This cover closes the right half of a robot's upper arm, from shoulder to elbow, in view of customers.

Datum: shoulder axis, arm's middle plane; x toward the elbow at 254, y toward the arm's back.
- Side plate: outer face 27 mm out, M3 threads at (72, 61), (101, 7), (189, 0), (203, 45).
- Behind the link two rods move, out to 62 mm from its centre line.
- Fixed walls and pulleys enter the shoulder from below while the arm swings from 20° to 115° above horizontal. Leaning forward must not bare the gears behind the shoulder: they are 121 mm across, and the outermost lies 27 to 37 mm from the middle. This side's fixed wall begins at 38 mm; wires tied to it reach in to 31 mm, beyond a radius of 80 mm.
- The turret's wall has a 131 mm round opening about the shoulder; its rim reaches in to 66 mm from the middle.
- A black disc, 108 mm across with a 46.6 mm hole, is bonded on at the shoulder.
- The forearm's cover encloses the elbow: 45 mm from the middle is free. An elbow hub is 50 mm across.
- Left half meets it at the middle plane.
- Gloss white, wiped daily; 80 a year, no mould budget.

The shape has undercuts, bosses and an inner guard, and there is no money for a mould. It is therefore sintered in PA12 with a 3 mm wall, then sanded and painted.

Four tapered bosses stand on the side plate, so the screws clamp against metal. Their heads sit in flared dimples. At (72, 61) the sloping skin is itself only 48 mm out: on a seat at that height the head would stand 2.4 mm proud and bear on one side only. That seat therefore lies at 42 mm, with a screw 20 mm long.

The back lies at least 74 mm from the link's line, which leaves room inside for the rods. At the shoulder the skin swells to a ball and carries a raised bead, 124 mm across at its rim, round the seat for the black disc. That passes inside the turret's 131 mm opening. A raised button fills the disc's hole and centres it.

Below, the ball is cut open in steps, wider toward the outside, for the walls and pulleys. Behind the shoulder an apron, 3 mm thick, runs down at a radius of 92 to 84 mm. It follows the arm forward and covers the gears. If it ended 30 mm from the middle plane, it would cover the middle gear, but the shoulder gear reaches 37 mm out, and 7 mm of its 10 mm face would stay bare. The apron therefore runs on to 37 mm, 1 mm inside the fixed wall; beyond 30 mm it steps in to an outer radius of 79 mm, to pass under the wires on that wall. Inside the ball its root closes the gap that the step leaves.

At the elbow the shell narrows to about 40 mm from the middle, under the forearm's cover, with a 54 mm hole round the hub.

CAD program (build123d, mm):

```python
"""Upper arm shell right.

Drawn on the brief's datum with z outward, then turned -45 degrees about the shoulder axis to suit the printer.
"""

import math
from functools import cache
from build123d import *

UPPER_ARM = 254
WALL, SEAM = 3, 0.25
BUILD_TURN = -45  # the long shells lie across the printer's room
UPPER_RIBS = ((-48, -65, -48, 83, 60, 3.1, -0.04), (-25, -77, -25, 93, 62, 3.1, -0.04), (0, -81, 0, 96, 63, 3.1, -0.04), (30, -75, 28, 92, 62, 3.1, -0.04),
              (55, -59, 50, 83, 61, 3, -0.04), (71, -38, 68, 78, 58, 2.8, -0.02), (81, -18, 84, 77, 55, 2.7, 0), (98, -10, 102, 76, 53, 2.7, 0),
              (125, -9, 125, 75, 50, 2.8, 0), (160, -12, 160, 75, 46, 2.8, 0), (200, -20, 200, 75, 42, 3, 0.03), (254, -38, 254, 74, 40, 3.3, 0.08))
UPPER_ENDS = (None, (71, 3.4))  # depth and fullness of a rounded end
APRON, APRON_HALF = ((92, 100), (90, 123), (84, 143)), 30  # radius and angle about the shoulder
APRON_LIP, LIP_HALF = 79, 37  # beyond APRON_HALF it steps in to this radius, under the fixed wall's wires, and covers the shoulder gear
SHOULDER_TRIM = (54, 62, 72, 41, 64, 68)
BUTTON_R = 23
UPPER_SCREWS = ((72, 61, 42), (101, 7, 44), (189, 0, 36), (203, 45, 39))
SHELL_HOLE = (3.6, 3.4)
UPPER_PLATE = (24, 27)


def polar(radius, angle, centre=(0, 0)):
    return centre[0] + radius * math.cos(math.radians(angle)), centre[1] + radius * math.sin(math.radians(angle))


def rounds(points, diameter, z0, z1, mode=Mode.ADD):
    """Cylinders along z in the part that is being built."""
    with Locations(*[(p[0], p[1], (z0 + z1) / 2) for p in points]):
        Cylinder(diameter / 2, abs(z1 - z0), mode=mode)


def holes(points, diameter, z0=-200, z1=200):
    rounds(points, diameter, z0, z1, Mode.SUBTRACT)


def outline(points, radius=0, mode=Mode.ADD):
    """A polygon with rounded corners in the sketch that is being built."""
    face = Face(Wire.make_polygon(points))
    face = face if face.normal_at().Z > 0 else Face(Wire.make_polygon(points[::-1]))
    add(face.fillet_2d(radius, face.vertices()) if radius else face, mode=mode)


ORIGIN = [(0, 0)]


def end_ribs(rib, depth, full, lean=0):
    """Ribs that round off an end beyond this rib, tip first; full: 2 a dome, 5 a barrel with round edges; lean: toward the back."""
    x0, y0, x1, y1, half, n, skew = rib
    heading, ribs = math.degrees(math.atan2(x0 - x1, y1 - y0)) + lean, []
    for f in (0.12, 0.22, 0.35, 0.5, 0.65, 0.8, 0.92):
        s = math.sqrt(1 - f * f)
        x, y = polar(depth * s, heading, ((x0 + x1) / 2, (y0 + y1) / 2))
        dx, dy = f * (x1 - x0) / 2, f * (y1 - y0) / 2
        ribs.append((x - dx, y - dy, x + dx, y + dy, half * (1 - s ** full) ** (1 / full), n, skew * f))
    return ribs


def faired(ribs, spacing):
    """Ribs at even steps on fair curves through the given ones."""
    steps = [math.dist(a[:5], b[:5]) for a, b in zip(ribs, ribs[1:])]
    rates = [[(v - u) / h for u, v in zip(a, b)] for a, b, h in zip(ribs, ribs[1:], steps)]
    slopes = [rates[0], *([(p * k + q * h) / (h + k) for p, q in zip(a, b)] for a, b, h, k in zip(rates, rates[1:], steps, steps[1:])), rates[-1]]
    count, out = max(round(sum(steps) / spacing), 2 * len(ribs) - 4), []
    for i in range(count):
        s, k = i * sum(steps) / (count - 1), 0
        while k < len(steps) - 1 and s > steps[k]:
            s, k = s - steps[k], k + 1
        t, h = s / steps[k], steps[k]
        out.append([(1 + 2 * t) * (1 - t) ** 2 * a + t * (1 - t) ** 2 * h * p + t * t * (3 - 2 * t) * b + t * t * (t - 1) * h * q
                    for a, b, p, q in zip(ribs[k], ribs[k + 1], slopes[k], slopes[k + 1])])
    return out


def ease(t):
    t = min(max(t, 0), 1)
    return t * t * (3 - 2 * t)


def tongue_height(point, tip, faded, half, widening, height):
    above = point.X - tip - half
    inside = half + widening * max(above, 0) - math.hypot(min(above, 0), point.Z)
    return height * ease(0.5 + inside / 11) * ease((faded - point.X) / (faded - tip - half))


def rib_points(rib, count, tongues):
    """Half a rib, from its belly point over the side to its back point."""
    x0, y0, x1, y1, half, n, skew = rib
    points = []
    for k in range(count + 1):
        c, s = -math.cos(k * math.pi / count), abs(math.sin(k * math.pi / count))
        size = (abs(c) ** n + s ** n) ** (1 / n)
        c, s = c / size, s / size
        point = Vector((x0 + x1 + c * (x1 - x0)) / 2, (y0 + y1 + c * (y1 - y0)) / 2, s * half * (1 + skew * c))
        points.append(point - Vector(0, ease(-3 * c) * sum(tongue_height(point, *tongue) for tongue in tongues), 0))
    return points


@cache
def skin(ribs, ends=(None, None), wall=0, below=0, tongues=()):
    """The +z half of a body lofted through its ribs; with a wall, the room inside it. It reaches `below` past the seam."""
    (start, end), (spacing, last) = ends, (4.5, 36) if tongues else (16, 16)
    ribs = [*(end_ribs(ribs[0], -start[0], start[1]) if start else ()), *ribs, *(end_ribs(ribs[-1], *end)[::-1] if end else ())]
    net, wires = [rib_points(rib, last, tongues) for rib in faired(ribs, spacing)], []
    for i, row in enumerate(net):
        before, after = net[max(i - 1, 0)], net[min(i + 1, len(net) - 1)]
        ahead, points = (row[-1] - row[0]).cross(Vector(0, 0, 1)).normalized(), []
        for k, point in enumerate(row):
            across = row[k + 1] - row[k - 1] if 0 < k < last else Vector(0, 0, last / 2 - k)
            inward = across.cross(after[k] - before[k]).normalized()
            if i in (0, len(net) - 1):
                inward += ahead * ((-1 if i else 1) * (1 if ends[i > 0] else -0.3) - inward.dot(ahead))
            points.append(point + inward * wall - Vector(0, 0, below * (k in (0, last))))
        ways = [Vector(0, 0, (points[1] - points[0]).length), Vector(0, 0, -(points[-1] - points[-2]).length)]
        wires.append(Wire([Edge.make_spline(points, ways, parameters=list(range(last + 1)), scale=False), Edge.make_line(points[-1], points[0])]))
    return Solid.make_loft(wires)


def room(ribs, ends, screws, foot):
    """The hollow of a shell, less the bosses that stand on the frame at `foot`."""
    with BuildPart() as part:
        add(skin(ribs, ends, WALL, 0.4))
        for (x, y, seat), z in zip(screws, foot):
            with Locations((x, y, z)):
                Cone(4.5, 10, seat + 12 - z, align=(Align.CENTER, Align.CENTER, Align.MIN), mode=Mode.SUBTRACT)
    return part.part


def dimples(screws, drilled=True, sizes=SHELL_HOLE):
    """Flared recesses for the screw heads."""
    bore, seat = sizes
    with BuildPart(mode=Mode.PRIVATE) as dimple:
        with BuildSketch(Plane.XZ):
            with BuildLine():
                Polyline((7.5, 7), (8, 16), (0, 16), (0, 0), (seat, 0))
                ThreePointArc((seat, 0), (seat + 0.37 * (7.5 - seat), 3.8), (7.5, 7))
            make_face()
        revolve(axis=Axis.Z)
    with Locations(*screws):
        add(dimple.part, mode=Mode.SUBTRACT)
    if drilled:
        holes(screws, bore, 0)


def trim_ring(disc, rim, foot, under, seat, top):
    """The round bead about a joint's black disc, flaring into the shell."""
    with BuildPart() as part:
        with BuildSketch(Plane.XZ):
            with BuildLine():
                Polyline((foot, under + 1.5), (foot, under), (0, under), (0, seat), (disc + 0.3, seat), (disc + 0.3, top - 2))
                ThreePointArc((disc + 0.3, top - 2), ((disc + rim) / 2, top), (rim, top - 2.5))
                SagittaArc((rim, top - 2.5), (foot, under + 1.5), -0.4)
            make_face()
        revolve(axis=Axis.Z)
    return part.part


def cut_seam():
    split(bisect_by=Plane.XY.offset(SEAM), keep=Keep.TOP)


def laid_across(shell):
    with BuildPart() as part:
        add(shell.transform_shape(Plane.XY.rotated((0, 0, BUILD_TURN)).reverse_transform))
    return part.part


@cache
def make_upper_arm_shell_right():
    disc, rim, _, under, seat, top = SHOULDER_TRIM
    with BuildPart() as ring:
        add(trim_ring(*SHOULDER_TRIM))
        with Locations((0, 0, under)):
            Cone(rim + 6, rim - 3, seat - WALL - under, align=(Align.CENTER, Align.CENTER, Align.MIN), mode=Mode.SUBTRACT)
        rounds(ORIGIN, 2 * BUTTON_R, seat, top + 1)
        fillet(ring.edges().sort_by(Axis.Z)[-1], 2.5)
    with BuildPart() as apron:  # comes out of the turret and covers the gears when the arm leans forward
        (root, angle), step = APRON[0], APRON_HALF - WALL
        for low, z0, z1 in ((root - 4, 0, APRON_HALF), (APRON_LIP - 2, step, LIP_HALF)):  # its root in the ball
            with BuildSketch(Plane.XY.offset(z0)):
                outline([polar(radius, angle + turn) for radius, turn in ((low, -1), (root + 8, -1), (root + 8, 3), (low, 3))])
            extrude(amount=z1 - z0)
        add(skin(UPPER_RIBS, UPPER_ENDS, 1, 0.2), mode=Mode.INTERSECT)
        lip = [(APRON_LIP, turn) for _, turn in APRON]
        within = lambda row, deep: [polar(radius - deep, turn) for radius, turn in row]
        for outer, inner, z0, z1 in ((within(APRON, 0), within(APRON, WALL), 0, APRON_HALF),
                                     (within(APRON, 1), within(lip, 1), step, APRON_HALF),  # joins apron and lip
                                     (within(lip, 0), within(lip, WALL), step, LIP_HALF)):
            with BuildSketch(Plane.XY.offset(z0)):
                with BuildLine():
                    ThreePointArc(*outer)
                    ThreePointArc(*inner)
                    for k in (0, 2):
                        Line(outer[k], inner[k])
                make_face()
            extrude(amount=z1 - z0, dir=(0, 0, 1))
    with BuildPart() as part:
        add(skin(UPPER_RIBS, UPPER_ENDS))
        add(room(UPPER_RIBS, UPPER_ENDS, UPPER_SCREWS, [UPPER_PLATE[1]] * 4), mode=Mode.SUBTRACT)
        with Locations((0, 0, under - 5)):
            Cone(rim + 10, rim - 4, 31, align=(Align.CENTER, Align.CENTER, Align.MIN), mode=Mode.SUBTRACT)
        add(ring.part)
        # The ball is open underneath, where cheeks and pulleys come in.
        for front, z0, z1, keep in ((-118, -1, 23, 0), (-95, 23, 35, 0), (-72, 35, seat - WALL, 0), (-72, seat - WALL, 80, rim + 0.5)):
            with BuildSketch(Plane.XY.offset(z0)):
                outline([(0, 0), polar(150, 105), (-150, 100), (-150, -150), polar(170, front)])
                if keep:
                    Circle(keep, mode=Mode.SUBTRACT)
            extrude(amount=z1 - z0, mode=Mode.SUBTRACT)
        add(apron.part)
        elbow = (UPPER_ARM, 0)
        for reach, ears in ((UPPER_PLATE[1] + 1, 0), (70, 55)):  # mouth for the forearm, with ears under its rings; the crook stays open
            with BuildSketch():
                outline([elbow, polar(110, 8, elbow), (UPPER_ARM + 110, -80), (209, -80), (209, 0)])
                if ears:
                    outline([(180, 10), (180, -60), (UPPER_ARM, -60), (UPPER_ARM, 10)], mode=Mode.SUBTRACT)
                    with Locations(elbow):
                        Circle(ears, mode=Mode.SUBTRACT)
            extrude(amount=reach, both=True, mode=Mode.SUBTRACT)
        holes([elbow], 54)
        dimples(UPPER_SCREWS)
        cut_seam()
    return laid_across(part.part)


result = make_upper_arm_shell_right()
```
